- One of these stands at each end of a magazine on a robot vehicle's deck. It locates the magazine lengthwise and carries that end.
- The magazine is 80 mm wide, 250 long and 138 tall, weighs about 1 kg, and is lowered from above by a robot.
- It may arrive up to 4 mm off. Once down, it may have 0.5 mm of play at this end.
- It must stand 6 mm above the deck.
- Deck: two M5 threads, 15 mm deep, 28 mm apart, 15.5 mm beyond the magazine's end. The deck's edge is 30 mm beyond that end.
- The vehicle drives and brakes with the magazine in place.
- Indoors, clean; 320 a year.

The magazine needs three things here: a shelf, a wall and a funnel. I mill all three into one block of 6061, 44 mm long, so their positions don't depend on assembly. Tumbling takes off the burrs that would scratch magazines.

The shelf is 6 mm high and reaches 15.5 mm under the magazine. The wall rises to 38 mm, and its top 7 mm leans back by 30°. That makes a 4 mm lead-in which, with the 0.5 mm of play, catches a magazine 4.5 mm off.

Behind the 8 mm lip a step, 14 mm deep and 29 mm high, takes the two screws. Their heads sink 6 mm into it, out of the robot's way. With a 23 mm web, M5 × 35 screws reach 12 mm into the deck. The lip has a 12 mm notch in its middle.

CAD program (build123d, mm):

```python
"""Nest stop."""

from math import radians, tan
from build123d import *

CLEAR = {3: 3.4, 4: 4.5, 5: 5.5, 6: 6.6, 8: 9, 10: 11}
CAP_HEAD = {3: 5.5, 4: 7, 5: 8.5, 6: 10, 8: 13, 10: 16}
NEST_STOP = (44, 14, 8)
NEST_H = 38
NEST_STEP = 29
NEST_LEDGE = (16, 6)
NEST_R = 2
NEST_LEAD, NEST_SLOPE = 4, 30  # the lead-in's width, and its angle from upright
NEST_NOTCH = 12
NEST_HOLES = 28
NEST_WEB = 23
DOWN = (Align.CENTER, Align.CENTER, Align.MAX)
FLIP = Rot(180, 0, 0)


def eased(corners):
    """The outline through corners (u, v) or (u, v, chamfer)."""
    points = []
    for before, corner, after in zip(corners[-1:] + corners, corners, corners[1:] + corners[:1]):
        here = Vector(corner[:2])
        cuts = [here + (Vector(other[:2]) - here).normalized() * corner[2] for other in (before, after)] if corner[2:] else [here]
        points += [(p.X, p.Y) for p in cuts]
    return points


def outline(corners, plane=Plane.XZ):
    with BuildSketch(plane) as sketch:
        with BuildLine():
            Polyline(eased(corners), close=True)
        make_face()
    return sketch.sketch


def grid_of(dx, dy, z, down=False):
    return [Pos(x, y, z) * (FLIP if down else Pos()) for x in sorted({-dx / 2, dx / 2}) for y in sorted({-dy / 2, dy / 2})]


def on(place, places):
    return [place * p for p in places]


def drill(places, d, depth):
    with Locations(*places):
        Cylinder(d / 2, depth, align=DOWN, mode=Mode.SUBTRACT)


def block(x0, x1, y0, y1, z0, z1, mode=Mode.ADD):
    with Locations(((x0 + x1) / 2, (y0 + y1) / 2, (z0 + z1) / 2)):
        Box(abs(x1 - x0), abs(y1 - y0), abs(z1 - z0), mode=mode)


def plan(places):
    return [(p.position.X, p.position.Y) for p in places]


def lifted(points, z, down=False):
    return [Pos(x, y, z) * (FLIP if down else Pos()) for x, y in points]


NEST_STOP_HOLES = on(Pos(0, -NEST_STOP[2] - NEST_STOP[1] / 2), grid_of(NEST_HOLES, 0, NEST_WEB))
NEST_LEAD_H = NEST_LEAD / tan(radians(NEST_SLOPE))


def nest_block(size):
    """Three levels: the outer step, the lip with its lead-in, and the ledge that the magazine stands on. The lip's face is at Y0."""
    (length, step, lip), (ledge, seat) = size, NEST_LEDGE
    section = [(-lip - step, 0), (ledge, 0), (ledge, seat), (0, seat), (0, NEST_H - NEST_LEAD_H), (-NEST_LEAD, NEST_H), (-lip, NEST_H), (-lip, NEST_STEP), (-lip - step, NEST_STEP)]
    with BuildPart() as nest:
        with BuildSketch(), Locations((0, ledge)):
            RectangleRounded(length, step + lip + ledge, NEST_R, align=(Align.CENTER, Align.MAX))
        extrude(amount=NEST_H)
        extrude(outline(section, Plane.YZ), amount=length, both=True, mode=Mode.INTERSECT)
    return nest.part


with BuildPart() as stop:
    add(nest_block(NEST_STOP))
    block(-NEST_NOTCH / 2, NEST_NOTCH / 2, -NEST_STOP[2], 0, NEST_STEP, NEST_H, Mode.SUBTRACT)
    drill(NEST_STOP_HOLES, CLEAR[5], NEST_WEB)
    drill(lifted(plan(NEST_STOP_HOLES), NEST_STEP), CAP_HEAD[5] + 1, NEST_STEP - NEST_WEB)

result = stop.part
```
